Two rollers of a rubber track hang on a rocker that swings 12 degrees each way about a fixed 24.86 mm steel pin, and the rocker needs a bearing at each end of its pivot tube. The tube is bored 30 mm and is 83 mm long; a 4 mm plate with a 31 mm hole lies on each end, and fixed steel cheeks stand 46 mm each side of the middle, against which the rocker also leans sideways. A shock through both rollers brings 6 kN to the pivot, mud is always present, and grease enters at the tube's middle; 1,200 bearings a year.

Slow swinging under shock, in mud, suits a plain greased bush better than rolling bearings. It is turned from phosphor bronze tube.

The outside is 30.07 mm, a press fit in the 30 mm bore, with 0.8 mm chamfers to start it. The bore is turned to 25 mm and closes by about 0.07 mm when pressed in, which leaves about the same as running play on the pin.

At 30 mm long each bush carries its 3 kN at 3,000 / (25 x 30) = 4 MPa. It is pressed in until it stands 0.3 mm proud of the end plate and 0.2 mm short of the cheek. The bronze end then takes the side thrust, not the steel plate.

Two bushes leave about 32 mm between them as a grease chamber. New grease leaves past their outer ends and takes the dirt with it.

CAD program (FreeCAD, mm):

```python
"""Rocker bush."""

import FreeCAD as App
import Part
from FreeCAD import Vector

ROCKER_PIN_D = 25
ROCKER_BUSH_D = 30

bore = ROCKER_PIN_D
d = ROCKER_BUSH_D + 0.07
length = 30
lead = 0.8

outside = Part.makeCylinder(d / 2, length)
rims = [e for e in outside.Edges if isinstance(e.Curve, Part.Circle)]
outside = outside.makeChamfer(lead, rims)

result = outside.cut(Part.makeCylinder(bore / 2, length + 2, Vector(0, 0, -1)))
Part.show(result)
```
